Three spur gears in a row lie in a flat case on the side of a robot's hand. The case needs a lid that holds in the grease and comes off for service. Positions run from the first gear's axis along the row.

- Case rim: flat, 104 mm wide, from -50 to 154 mm; corners rounded 32 mm at the first gear's end and 20 mm at the other.
- Opening: a round-ended slot 68 mm wide from -34 to 142 mm, joined by an 84 mm circle about the first axis.
- Gear faces lie 4 mm below the rim; the ends of the outer gears' shafts, at 0 and 108 mm, lie 1 mm below it.
- The middle gear turns on a pressed-in pin at 54 mm. Its 30 mm head ends 0.3 mm below the rim, and the lid must keep it in.
- Grease is filled through the lid, with a way out for air.
- At most 12 mm may stand out, with no sharp edges or proud screws.
- 3,000 a year.

The lid is a flat plate with the rim's outline, milled from 6061-T6 aluminium to keep weight off the hand, and painted.

Its inner face stays flat. That closes the case against liquid sealant, and it leaves the pin only 0.3 mm to creep out.

A thickness of 8 mm lets the M5 screw heads sink fully, with 3 mm of metal left under them. Six screws stand 43 mm either side of the row, at -22, 54 and 122 mm, where the rim has metal outside the opening.

Three M10 × 1 holes with plugs open over the gears, two beside the first axis and one beyond the last. Grease goes in at one while air leaves by another.

The outer edge has a 2 mm chamfer all round. A shallow recess, 22 by 60 mm and 1 mm deep, lies across the middle of the outer face.

The model, in build123d:

```python
"""Gear cover. The first gear's axis is the y axis and the row runs toward -x, so that position 54 is x = -54.
The case's rim lies at y = -99, and the lid's outer face at y = -107."""

import math
from dataclasses import dataclass, replace
from build123d import *

LEAD_IN = 0.8
PITCH = {4: 0.7, 5: 0.8, 6: 1, 8: 1.25, 10: 1.5, 12: 1.75, 16: 2, 20: 2.5}
CLEARANCE = {4: 4.5, 5: 5.5, 6: 6.6, 8: 9, 10: 11, 12: 13.5, 16: 17.5}
CAP_HEAD = {4: (7, 3), 5: (8.5, 4), 6: (10, 5), 8: (13, 6), 10: (16, 8), 12: (18, 10), 16: (24, 14)}  # ISO 4762: head, socket
CLINCH = {4: (5.4, 7.9, 2), 6: (8.7, 11, 4)}  # self-clinching nuts: shank, body, height
CIRCLIPS = {20: (19, 1.3, 1.2, 2.6, 4), 40: (37.5, 1.85, 1.75, 4.4, 6), 50: (47, 2.15, 2, 5.1, 6.9), 60: (57, 2.15, 2, 5.8, 7.4),
            52: (55, 2.15, 2, 4.7, 6.7), 62: (65, 2.15, 2, 5.5, 7.3), 78: (81, 2.65, 2.5, 6.6, 8.5), 95: (98.5, 3.15, 3, 7.9, 8.2)}


def near(y, x=0, z=0):
    return Location(Plane((x, y, z), (1, 0, 0), (0, -1, 0)))


def lift(z):
    return Pos(0, 0, z)


def grid(xs, ys):
    return tuple((x, y) for x in xs for y in ys)


def point(place, x=0, y=0, z=0):
    return [round(v, 4) for v in (place * Pos(x, y, z)).position]


@dataclass(frozen=True)
class Holes:
    """Like holes in one face; z points out of the metal. A tapped hole's depth is that of its thread."""
    at: Location
    spots: tuple
    d: float
    depth: float
    kind: str = "drilled"  # or tapped, reamed
    through: bool = True
    sink: float = 0  # depth of a counterbore
    sink_d: float = 0
    fine: float = 0  # pitch, if not coarse

    @property
    def pitch(self):
        return self.fine or PITCH[self.d]

    @property
    def drill_d(self):
        return self.d - (self.pitch if self.kind == "tapped" else 0.15 if self.kind == "reamed" else 0)

    @property
    def drill_depth(self):
        return self.depth + (0 if self.through else 2.5 * self.pitch if self.kind == "tapped" else 1.5)

    def some(self, *numbers):
        return replace(self, spots=tuple(self.spots[n] for n in numbers))

    @property
    def threads(self):
        return [{"male": False, "d": self.d, "pitch": self.pitch, "from": point(self.at, x, y), "to": point(self.at, x, y, -self.depth)} for x, y in self.spots if self.kind == "tapped"]


@dataclass(frozen=True)
class Bolting:
    """Cap screws across a joint face; z points to their heads."""
    at: Location
    spots: tuple
    d: int
    length: int
    grip: float
    sink: float = 0
    nut: float = 0  # thickness of the tapped piece, where the thread goes through it
    washer: float = 0  # its share of the grip

    @property
    def clear(self):
        depth = self.grip + self.sink - self.washer
        return Holes(self.at * lift(depth), self.spots, CLEARANCE[self.d], depth, sink=self.sink, sink_d=CAP_HEAD[self.d][0] + 1.5)

    @property
    def tapped(self):
        return Holes(self.at, self.spots, self.d, self.nut or math.ceil(self.length - self.grip + 1.6 * PITCH[self.d]), "tapped", bool(self.nut))

    @property
    def clinched(self):
        return Holes(self.at, self.spots, CLINCH[self.d][0], self.nut)

    def moved(self, place):
        return replace(self, at=place * self.at)


@dataclass(frozen=True)
class Land:
    """A milled face, cleared to the height room: round (size is a diameter) or oblong."""
    at: Location
    size: float | tuple
    hole: float = 0
    room: float = 4


@dataclass(frozen=True)
class Seat:
    """A machined bore with a lead-in. Its floor, if it has one, reaches in to the diameter hole."""
    at: Location
    d: float
    depth: float
    hole: float | None = None
    cord: float = 0  # of an O-ring that the mating spigot squeezes 18% into the lead-in

    @property
    def mouth(self):
        return 1.4 * self.cord or LEAD_IN


@dataclass(frozen=True)
class Groove:
    """For the circlip of a shaft or bore of this size, which stands on z = 0."""
    at: Location
    size: int

    @property
    def d(self):
        return CIRCLIPS[self.size][0]

    @property
    def width(self):
        return CIRCLIPS[self.size][1]


MODULE = 2
SIDE_GEAR = 28
IDLER = 26
IDLER_X = -MODULE * (SIDE_GEAR + IDLER) / 2
SIDE_RIM = 99
COVER_T = 8
SIDE_OUTLINE = [(50, -52, 32), (50, 52, 32), (-154, 52, 20), (-154, -52, 20)]
COVER_SCREWS = Bolting(near(-SIDE_RIM), grid((22, IDLER_X, -122), (-43, 43)), 5, 12, 3, sink=5)
COVER_PLUGS = Holes(near(-SIDE_RIM - COVER_T), ((12, -20), (12, 20), (-122, 0)), 10, COVER_T, "tapped", sink=1, sink_d=16, fine=1)
COVER_RECESS = Land(near(1 - SIDE_RIM - COVER_T, IDLER_X), (22, 60))


def outline(corners, radius=0):
    """A sketch through corners (x, y) or (x, y, radius)."""
    area = sum(a[0] * b[1] - a[1] * b[0] for a, b in zip(corners, [*corners[1:], corners[0]]))
    with BuildSketch() as sketch:
        Polygon(*[c[:2] for c in (corners if area > 0 else corners[::-1])], align=None)
        for x, y, *own in corners:
            if r := (own or [radius])[0]:
                fillet(sketch.vertices().sort_by_distance((x, y, 0))[0], r)
    return sketch.face()


def oblong(x0, x1, y0, y1, radius=0):
    return outline([(x0, y0), (x1, y0), (x1, y1), (x0, y1)], radius)


def slab(place, face, z0, z1, edge=0, mode=Mode.ADD):
    """Extrudes a sketch from z0 to z1, and rounds the edges of both ends."""
    solid = Solid.extrude(face.moved(lift(z0)), (0, 0, z1 - z0))
    if edge:
        levels = solid.edges().group_by(Axis.Z)
        solid = solid.fillet(edge, levels[0] + levels[-1])
    add(solid.moved(place), mode=mode)


def revolved(corners):
    return Solid.revolve(Plane.XZ * outline(corners), 360, Axis.Z)


def spun(place, corners, mode=Mode.ADD):
    """Revolves corners (r, z) or (r, z, radius) about the place's z."""
    add(revolved(corners).moved(place), mode=mode)


def drum(place, d, z0, z1, edge=0, mode=Mode.ADD):
    spun(place, [(0, z0), (d / 2, z0, edge), (d / 2, z1, edge), (0, z1)], mode)


def hole_form(holes):
    r, tip = holes.d / 2, (holes.drill_d if holes.kind == "tapped" else holes.d) / 2
    mouth = [(holes.sink_d / 2, 0), (holes.sink_d / 2, -holes.sink), (r, -holes.sink)] if holes.sink else [(r, 0)]
    bottom = [(0, -holes.depth)] if holes.through else [(tip, -holes.depth), (tip, -holes.drill_depth), (0, -holes.drill_depth - 0.6 * tip)]
    return revolved(list(dict.fromkeys([(0, 0), *mouth, (r, -holes.depth), *bottom]))).clean()


def machine(*cuts):
    """Cuts lands, seats and holes."""
    for cut in cuts:
        if isinstance(cut, Seat):
            r = cut.d / 2
            spun(cut.at, [(0, 0), (r + cut.mouth, 0), (r, -cut.mouth), (r, -cut.depth), (0, -cut.depth)], Mode.SUBTRACT)
        elif isinstance(cut, Groove):
            r, air = cut.d / 2, cut.size - cut.d / 2
            spun(cut.at, [(r, 0), (air, 0), (air, cut.width), (r, cut.width)], Mode.SUBTRACT)
        elif isinstance(cut, Land) and isinstance(cut.size, tuple):
            w, h = cut.size
            slab(cut.at, oblong(-w / 2, w / 2, -h / 2, h / 2, 10), 0, cut.room, mode=Mode.SUBTRACT)
        elif isinstance(cut, Land):
            drum(cut.at, cut.size, 0, cut.room, mode=Mode.SUBTRACT)
    forms = [(cut, hole_form(cut)) for cut in cuts if isinstance(cut, Holes)]
    if forms:
        add([form.moved(cut.at * Pos(*spot)) for cut, form in forms for spot in cut.spots], mode=Mode.SUBTRACT)


with BuildPart() as cover:
    slab(near(0), outline(SIDE_OUTLINE), SIDE_RIM, SIDE_RIM + COVER_T)
    chamfer(cover.faces().sort_by(Axis.Y)[0].edges(), 2)
    machine(COVER_SCREWS.clear, COVER_PLUGS, COVER_RECESS)

result = cover.part
```
